A steel cylinder surrounds the rotor of a bench centrifuge. This piece closes its top edge inward, so that fragments cannot climb out, and carries the plastic deck and the lid's hinge.

Datum: rotor axis, y rearward; z = 0 at the cylinder's top.
- Cylinder: 332 mm outside diameter. Six 12 mm pillars with M6 threads stand at radius 172 mm, at 45, 75, 105, 135, 225 and 315° from the x axis.
- Clear opening: 300 mm. A rubber seal's foot, out to 312 mm diameter, is pressed down by the underside.
- The deck lies flat on top, held by M4 screws at (±80, ±138).
- The hinge is bolted through the deck with M6 at (±62, 162) and (±62, 183).
- Load: 36 N m from the open lid, tipping the hinge backward.
- A swaying compressor begins at y 220.
- Damp air. 2,000 a year.

The part is a flat flange with threads, so I cut it by laser from 6 mm mild steel and drill, countersink and tap it in a jig, then zinc plate it. Six millimetres give the M6 hinge bolts one diameter of thread without nuts, which nobody could reach under the deck.

The ring runs from 300 to 336 mm in diameter, so it covers the cylinder's edge and reaches 12 mm inward of its 4 mm wall. Round lugs of 13 mm radius surround the pillar holes. Those are countersunk, because the deck must lie flat.

At the rear a tongue 177 mm wide runs out to y 196, 24 mm short of the compressor. Two pillars stand under it, close to the hinge bolts. Across their countersinks and the front hinge threads some 138 mm of width remains: 36,000 / (138 x 6² / 6) = 43 MPa, far below yield.

CAD program (OpenSCAD, mm):

```openscad
// Guard ring. The guard's inward flange; it carries the deck, and the hinge on its tongue.
// The origin lies 60 mm behind the rotor axis, so y here is the brief's y less 60; z = 0 is the underside, on the cylinder's top.

$fn = 96;
eps = 0.01;

SIDES = [-1, 1];
HOOD = 136;
BASE_T = 6;
EAR_X = 88.5;
EAR_R = 6;
HINGE_SCREWS = [for (s = SIDES, y = [102, 123]) [s * 62, y]];
AXIS_Y = -60;
GUARD_R = 166;
MOUTH_R = 150;
PILLAR_D = 12;
PILLARS = [for (a = [45, 75, 105, 135, 225, 315])
    [0, AXIS_Y] + (GUARD_R + PILLAR_D / 2) * [cos(a), sin(a)]];
DECK_SCREWS = [for (s = SIDES, t = SIDES) [s * 80, AXIS_Y + t * 138]];

SUNK_HEAD = 13.5;  // ISO 10642 M6
SCREW_R = 3.3;

module tongue() {
    hull() {
        translate([-EAR_X, 0])
            square([2 * EAR_X, HOOD - EAR_R]);
        for (s = SIDES)
            translate([s * (EAR_X - EAR_R), HOOD - EAR_R])
                circle(EAR_R);
    }
}

module profile() {
    difference() {
        union() {
            translate([0, AXIS_Y])
                circle(GUARD_R + 2, $fn = 360);
            for (p = PILLARS)
                translate(p)
                    circle(13);
            tongue();
        }
        translate([0, AXIS_Y])
            circle(MOUTH_R, $fn = 360);
        for (p = DECK_SCREWS)
            translate(p)
                circle(d = 4);
        for (p = HINGE_SCREWS)
            translate(p)
                circle(d = 6);
    }
}

// Through hole with a 90 degree countersink in the top face
module sunk_hole() {
    translate([0, 0, -eps])
        cylinder(r = SCREW_R, h = BASE_T + 2 * eps);
    translate([0, 0, BASE_T - SUNK_HEAD / 2])
        cylinder(r1 = 0, r2 = SUNK_HEAD / 2 + eps, h = SUNK_HEAD / 2 + eps);
}

difference() {
    linear_extrude(BASE_T)
        profile();
    for (p = PILLARS)
        translate(p)
            sunk_hole();
}
```
